We need an M3 screw that holds hardened guide rails to an aluminium housing. The datum is the rail's face under the head.

The rail is 3.8 mm thick, with a clearance hole of 3.2 or 3.4 mm whose centre is 2.55 mm from the rail's outer edge. Behind it the housing has 3.2 mm of full thread; the hole cannot go deeper, because a bearing seat is close. On the head's side there is 5.2 mm to the plane of the gripper's fingers, and the head must stay well clear of it. A hex key reaches it from there.

Gripping pulls on each screw with up to an estimated 1.2 kN, again and again. The rail may not lift or slip. Two dowels hold one rail sideways, and two screws with washers back the outer edge of the other. Indoors, lightly greased. Eight go into every gripper, 8,000 a year.

The length follows from the joint: 3.8 mm of rail and 3.2 mm of thread make 7 mm. A 6 mm screw would give up a third of the thread, and an 8 mm one would jam. Seven is not a stock length, but 8,000 a year is enough to have it headed from wire and its thread rolled.

The head is a low button, 5.7 mm across and 1.65 mm high, with a 2 mm hex socket. It leaves 3.5 mm to the finger plane. It overhangs the rail's edge by 0.3 mm, which I accept for the sake of a standard head.

Tightened to 1.0 Nm, the screw clamps with about 1.0 / (0.2 × 0.003) = 1.7 kN, above the 1.2 kN pull. Friction scatters that figure, so it has to be tested. Over a stress area of 5.03 mm² it makes 330 MPa. Under the full pull only 1.67 - 1.2 = 0.47 kN still presses the rail on, and at a friction of 0.15 that holds about 70 N sideways. So it is the dowels and the side screws that must keep the rails from slipping outward. The steel is 23MnB4, hardened and tempered to class 10.9 and blackened.

CAD program (build123d, mm):

```python
"""Rail screw. Class 10.9, in a length between the stock ones: 6 holds too little thread, and the hole for 8 would almost reach the bearing seats."""

from build123d import *

RAIL_SCREW_L = 7
BUTTON_D, BUTTON_H, BUTTON_RIM, BUTTON_TOP_D, BUTTON_R = 5.7, 1.65, 0.25, 2.4, 3.6  # the M3 head of ISO 7380
BUTTON_KEY, BUTTON_KEY_DEPTH = 2, 1.1


def turned(outline):
    """A solid of revolution about z from (radius, z) corners."""
    with BuildPart() as solid:
        with BuildSketch(Plane.XZ):
            Polygon(*outline, align=None)
        revolve(axis=Axis.Z)
    return solid.part


def shank(d, length):
    tip = 0.12 * d
    return turned([(0, 0), (d / 2, 0), (d / 2, tip - length), (d / 2 - tip, -length), (0, -length)])


def key_socket(across, top, depth):
    with BuildPart() as socket:
        with BuildSketch(Plane.XY.offset(top)):
            RegularPolygon(across / 2, 6, major_radius=False)
        extrude(amount=-depth)
    return socket.part


length = RAIL_SCREW_L

rim, top = (BUTTON_D / 2, BUTTON_RIM), (BUTTON_TOP_D / 2, BUTTON_H)
with BuildPart() as screw:
    with BuildSketch(Plane.XZ):
        with BuildLine():
            Polyline(top, (0, BUTTON_H), (0, 0), (BUTTON_D / 2, 0), rim)
            RadiusArc(rim, top, -BUTTON_R)
        make_face()
    revolve(axis=Axis.Z)
    add(shank(3, length))
    add(key_socket(BUTTON_KEY, BUTTON_H, BUTTON_KEY_DEPTH), mode=Mode.SUBTRACT)

result = screw.part
```
